Design the moving half of a cable roll for a robot's forearm. It sits on a 45 mm pipe that turns ±190°, inside a fixed shell. Four 5 mm leads form a U in the gap between the two.

Distances are from the mounting plate; angles are from level on the right, upwards, seen from the plate and with the forearm at its zero.

- Pipe: a 3.5 mm locking spot on top, 42 from the plate.
- Shell: inner radius 49.5 mm at 46.5, opening 0.6° away from the plate. It runs from 2.5 to 90, with a lip of 45 mm radius that ends at 4.5.
- Cover wall: at 91.5.
- The leads leave the gap at 72° and are clamped 35 mm from the axis, at 20° and 71.5 from the plate. The clamp is 32 × 12 mm, with an M4 screw and nut.
- They then run along the pipe towards the plate at 25.5 mm radius, between −66° and −120°.

It must come off to change the leads. 400 a year.

The drum must let the leads roll, take them inside and turn with the pipe. Acetal slides well and can be moulded with ribs, which a turned piece would lack.

Its outside has a 43 mm radius at 46.5 mm, so 6.5 mm is left for one layer of leads. It tapers by 0.6° with the shell, which keeps the gap even. A rim of 48 mm radius closes the far end. The outer wall is 1.7 to 2.5 mm thick and the ribs are 1.5 to 2.5 mm; the hub has up to 2.9 mm and the clamp's seat up to 3.6 mm.

A hub with a 45.3 mm bore slips onto the pipe, tied to the outer wall by thin ribs. It is open over 94° at the bottom, where the leads lie along the pipe. A pocket from −30° to 68° lets them dive in to their clamp, whose seat and nut channel are moulded between two ribs.

An M5 thread through a boss on top takes a set screw into the pipe's spot. That thread and the clamp's hole are cut afterwards, so the mould needs no side core. The boss is therefore moulded solid, 10 mm thick, and may have pores in its middle; the first mouldings must be cut through there to see whether the thread is sound.

CAD program (build123d, mm):

```python
"""Lead drum. The pipe's axis is z, which rises towards the mounting plate at z = 154; y is up, and angles count from +x."""

import math
from functools import cache
from typing import NamedTuple
from build123d import *

X, Y, Z = Vector(1, 0, 0), Vector(0, 1, 0), Vector(0, 0, 1)


def polar(radius, angle, about=(0, 0)):
    return about[0] + radius * math.cos(math.radians(angle)), about[1] + radius * math.sin(math.radians(angle))


def both(size, middle=0):
    return middle - size, middle + size


class Holes(NamedTuple):
    way: Vector
    level: float
    spots: list
    d: float
    depth: float
    kind: str = "clear"  # clear (through), blind, tapped, tapped through, reamed
    head: tuple = ()  # counterbore: diameter, depth
    sink: float = 0  # diameter of a 90 degree countersink
    fine: float = 0  # pitch, if not coarse
    point: float = 140  # of the drill


PITCH = {3: 0.5, 4: 0.7, 5: 0.8, 6: 1, 8: 1.25, 10: 1.5, 12: 1.75}
CLEAR = {3: 3.4, 4: 4.5, 5: 5.5, 6: 6.6, 8: 9, 10: 11, 12: 13.5}
PLASTIC_PLAY = 0.3
PIPE = 45
LEAD_ROOM = (43, 49.5)
LEAD_LOOP_AT = (107.5, 177)
MOULD_WALL, MOULD_DRAFT = 2.5, 0.6
LEAD_DRUM_XS, LEAD_DRUM_PARTING, LEAD_DRUM_RIM, LEAD_POCKET = (63.5, 148), 112, (48, 2), ((-30, 68), 99)
LEAD_HUB, LEAD_HUB_XS, LEAD_HUB_ARC, LEAD_SPOKES, LEAD_BOSS = 51, (101, 140), (-46, 220), (90, 215), 10
LEAD_DRUM_THREAD = Holes(Y, LEAD_ROOM[0], [(0, LEAD_DRUM_PARTING)], 5, LEAD_ROOM[0] - PIPE / 2 + 1, "tapped through")
LEAD_CLAMP = (32, 7.5)
LEAD_SEAT = 3
LEAD_NUT_WAY = 6.8
DRUM_CLAMP = (20, 35, (0, 82.5))
BRANCH = 5
CLAMP_GRIP = 0.5


def point(way, level, spot):
    u, v = spot
    return Vector(level, u, v) if way.X else Vector(u, level, v) if way.Y else Vector(u, v, level)


def plane(way, level=0, spot=(0, 0)):
    return Plane(point(way, level, spot), x_dir=Y if way.X else X, z_dir=way)


def laid(face, way, level):
    """An outline of (u, v) set at that level, looking along way."""
    face = (Plane.YZ.offset(level) if way.X else Plane.XZ.offset(-level) if way.Y else Plane.XY.offset(level)) * face
    return face if face.normal_at().dot(way) > 0 else -face


def pull(face, axis, start, end, draft=0, mode=Mode.ADD):
    """Extrudes an outline along an axis from one level to another; it narrows by the draft."""
    way = axis * math.copysign(1, end - start)
    prism = Solid.extrude(laid(face, way, start), axis * (end - start))
    if draft:
        prism = prism.draft([f for f in prism.faces() if abs(f.normal_at().dot(way)) < 0.5], plane(way, start), draft)
    add(prism, mode=mode)


def rod(d, axis, start, end, at=(0, 0), draft=0, mode=Mode.ADD):
    length, foot = abs(end - start), (Align.CENTER, Align.CENTER, Align.MIN)
    with Locations(plane(axis * math.copysign(1, end - start), start, at)):
        if draft:
            return Cone(d / 2, d / 2 - length * math.tan(math.radians(draft)), length, align=foot, mode=mode)
        return Cylinder(d / 2, length, align=foot, mode=mode)


def turn(profile, axis=Z, at=(0, 0), mode=Mode.ADD):
    """Revolves a half section of (radius, level) or (radius, level, corner radius)."""
    base = plane(axis, 0, at)
    return revolve(Plane(base.origin, x_dir=base.x_dir, z_dir=base.x_dir.cross(axis)) * rounded(profile), Axis(base.origin, axis), mode=mode)


def rounded(corners):
    """A polygon of (u, v) or (u, v, corner radius)."""
    edges, ends = [], []
    for a, b, c in zip(corners[-1:] + corners[:-1], corners, corners[1:] + corners[:1]):
        p, r = Vector(*b[:2]), b[2] if len(b) > 2 else 0
        back, on = (Vector(*a[:2]) - p).normalized(), (Vector(*c[:2]) - p).normalized()
        half = math.radians(back.get_angle(on)) / 2
        ends.append((p + back * r / math.tan(half), p + on * r / math.tan(half)))
        if r:
            edges.append(Edge.make_three_point_arc(ends[-1][0], p + (back + on).normalized() * (r / math.sin(half) - r), ends[-1][1]))
    edges += [Edge.make_line(a[1], b[0]) for a, b in zip(ends, ends[1:] + ends[:1]) if (a[1] - b[0]).length > 1e-6]
    return upright(edges)


def upright(edges):
    face = Face(Wire(edges))
    return face if face.normal_at().Z > 0 else -face


def oblong(us, vs, r=0):
    return rounded([(us[0], vs[0], r), (us[1], vs[0], r), (us[1], vs[1], r), (us[0], vs[1], r)])


def sector(radii, arc, about=(0, 0)):
    inner, outer = ([polar(r, a, about) for a in (arc[0], sum(arc) / 2, arc[1])] for r in radii)
    return Face(Wire([Edge.make_three_point_arc(*inner), Edge.make_line(inner[2], outer[2]), Edge.make_three_point_arc(*outer), Edge.make_line(outer[0], inner[0])]))


def pitch_of(holes):
    return holes.fine or PITCH.get(holes.d, 0)


def drill_depth(holes):
    """Of the full diameter: a tap has three pitches of hole under its tip."""
    return holes.depth + {"tapped": 3 * pitch_of(holes), "reamed": 2}.get(holes.kind, 0)


def drill_size(holes):
    return round(holes.d - (pitch_of(holes) if holes.kind.startswith("tapped") else 0.2 * (holes.kind == "reamed")) + 0.001, 1)


def drill(*patterns):
    for holes in patterns:
        r, core, deep = holes.d / 2, drill_size(holes) / 2, drill_depth(holes)
        mouth = [(r, 0)]
        if holes.head:
            mouth = [(holes.head[0] / 2, 0), (holes.head[0] / 2, -holes.head[1]), (r, -holes.head[1])]
        if holes.sink:
            mouth = [(holes.sink / 2, 0), (r, r - holes.sink / 2)]
        end = [(core, -holes.depth), (core, -deep)] if deep > holes.depth else []
        tip = 0 if holes.kind in ("clear", "tapped through") else core / math.tan(math.radians(holes.point / 2))
        bit = Solid.revolve(Plane.XZ * rounded([(0, 0), *mouth, (r, -holes.depth), *end, (0, -deep - tip)]), 360, Axis.Z)
        add([plane(holes.way, holes.level, spot) * bit for spot in holes.spots], mode=Mode.SUBTRACT)


def lead_seat(angle, distance, at):
    """The face that a lead clamp lies on; it leans with the draft."""
    return Rot(0, 0, angle) * plane(X, distance - (BRANCH - CLAMP_GRIP) / 2, at).location * Rot(MOULD_DRAFT, 0, 0)


def coned(radius, level, since=LEAD_LOOP_AT[0], way=-1):
    """A point of a drafted wall that has that radius at the level since."""
    return radius + way * (level - since) * math.tan(math.radians(MOULD_DRAFT)), level


def nut_channel(clamp, back, parting):
    """Two ribs and the seat between them, which hang from the parting."""
    angle, distance, (v, level) = clamp
    turned_by = Rot(0, 0, angle)
    face, tip, grown = distance - (BRANCH - CLAMP_GRIP) / 2, level - LEAD_CLAMP[0] / 2, coned(0, level, parting)[0]
    for rib in both((LEAD_NUT_WAY + MOULD_WALL) / 2, v):
        pull(turned_by * oblong((back, face - 1), both(MOULD_WALL / 2, rib)), Z, parting, tip, MOULD_DRAFT)
    pull(turned_by * oblong((face - LEAD_SEAT - grown, face + grown), both(LEAD_NUT_WAY / 2 + MOULD_WALL, v)), Z, parting, tip, MOULD_DRAFT)


def seat_hole(clamp):
    add(lead_seat(*clamp) * Solid.make_cylinder(CLEAR[4] / 2, LEAD_SEAT + 1, Plane(Z * 0.5, z_dir=-Z)), mode=Mode.SUBTRACT)


@cache
def lead_drum_pocket():
    """The leads dive into the drum through it."""
    with BuildPart() as pocket:
        pull(sector((LEAD_ROOM[0] - 2 * MOULD_WALL, LEAD_DRUM_RIM[0] + 2), LEAD_POCKET[0]), Z, LEAD_DRUM_XS[0], LEAD_POCKET[1], 3)
    return pocket.part


@cache
def lead_drum_blank():
    (start, end), (rim, rim_thick), parting, outer = LEAD_DRUM_XS, LEAD_DRUM_RIM, LEAD_DRUM_PARTING, LEAD_ROOM[0]
    inner, bore, pocket = outer - MOULD_WALL, (PIPE + PLASTIC_PLAY) / 2, lead_drum_pocket()
    rib = lambda angle, v: Rot(0, 0, angle) * oblong((bore + 0.5, inner + 1), both(MOULD_WALL / 2, v))
    ribs = [rib(angle, 0) for angle in LEAD_SPOKES] + [rib(DRUM_CLAMP[0], v) for v in both((LEAD_NUT_WAY + MOULD_WALL) / 2)]
    with BuildPart() as drum:
        turn([coned(inner, start, parting), (rim, start), (rim, start + rim_thick), coned(outer, start + rim_thick), coned(outer, end), coned(inner, end, parting, 1), (inner, parting)])
        add(pocket, mode=Mode.SUBTRACT)
        for level in LEAD_HUB_XS:
            for outline in [sector((bore, LEAD_HUB / 2), LEAD_HUB_ARC), *ribs]:  # the hub is open where the leads lie along the pipe
                pull(outline, Z, parting, level, MOULD_DRAFT)
        nut_channel(DRUM_CLAMP, bore + 0.5, parting)
        rod(LEAD_BOSS, Y, bore + 0.5, inner + 1, LEAD_DRUM_THREAD.spots[0])
    return drum.part


blank = lead_drum_blank()
with BuildPart() as drum:
    add(blank)
    drill(LEAD_DRUM_THREAD)
    seat_hole(DRUM_CLAMP)

result = drum.part
```
